- Purpose: keeps dust from the drive inside a telescopic fork's base out of the clean room, at the end where the slide comes out.
- Datum: middle of the cover, seen from outside; x right, z up.
- It lies on the ends of two walls, 12 mm thick and centred on x ±80. Each has M3 threads 6 mm deep at z −40, 0 and 40.
- Feet lie below z −46.
- A slide passes above z 48.
- A rack under that slide passes through the cover's plane: 14 mm wide, centred on x 33, lower edge at z 36. It must not touch.
- No load beyond a hand's push.
- It comes off for service with a hex key. Nothing may stand out from its face.
- Quantity: 120 a year.

A flat sheet is enough, since the walls' ends already give a level seat. I take 3 mm stainless steel, which needs no coating that could flake. Laser cutting suits 120 a year, as it needs no tool.

The thickness comes from the screws. An M3 countersink with its head 0.1 mm below the face is about 1.8 mm deep, which leaves 1.2 mm of sheet under it.

The outline is 172 × 91 mm. That covers both walls to their outer faces and leaves 0.5 mm to the feet and 2.5 mm to the slide. The rack gets a notch 18 mm wide, open at the top, with its bottom at z 34. It clears the rack by 2 mm on each side and below. A tighter notch would hold dust better but could rub.

The part in FreeCAD (millimetres):

```python
"""Front cover. With a notch for the rack

It lies flat with its outer face up, and the origin is the middle of its inner face: x is the brief's x, y is the brief's z.
LOWER_COVER_Z, RACK_NOTCH_Z and RACK_X are places in the whole fork, where the cover's middle is 61 up and x runs the other way.
"""

import FreeCAD as App
import Part
from FreeCAD import Vector

BODY_W = 172
WALL_T = 12
WALL_X = BODY_W / 2 - WALL_T / 2
COVER_T, COVER_R, COVER_SCREW_SINK = 3, 2, 0.1
LOWER_COVER_Z, LOWER_COVER_H, LOWER_COVER_PITCH = 61, 91, 40
RACK_X = -33
RACK_NOTCH_W, RACK_NOTCH_Z = 18, 95
M3_CLEAR, M3_CONE = 3.4, 6.72
DOWN = Vector(0, 0, -1)


def rounded_plate(width, height, corner):
    """Plate of the cover's thickness with rounded corners, from its low corner point."""
    plate = Part.makeBox(width, height, COVER_T, corner)
    upright = [e for e in plate.Edges if e.BoundBox.ZLength > COVER_T / 2]
    return plate.makeFillet(COVER_R, upright)


def countersunk_hole(point):
    r = M3_CLEAR / 2
    mouth = M3_CONE / 2 + COVER_SCREW_SINK
    hole = Part.makeCylinder(r, COVER_T, point, DOWN)
    return hole.fuse(Part.makeCone(mouth, r, mouth - r, point, DOWN))


def both(half):
    return (-half, half)


LOWER_COVER_ZS = [LOWER_COVER_Z + k * LOWER_COVER_PITCH for k in (-1, 0, 1)]
LOWER_COVER_HOLES = [Vector(x, z - LOWER_COVER_Z, COVER_T) for x in both(WALL_X) for z in LOWER_COVER_ZS]

cover = rounded_plate(BODY_W, LOWER_COVER_H, Vector(-BODY_W / 2, -LOWER_COVER_H / 2, 0))
notch_corner = Vector(-RACK_X - RACK_NOTCH_W / 2, RACK_NOTCH_Z - LOWER_COVER_Z, 0)
cover = cover.cut(rounded_plate(RACK_NOTCH_W, 30, notch_corner))
for point in LOWER_COVER_HOLES:
    cover = cover.cut(countersunk_hole(point))

result = cover
Part.show(result)
```
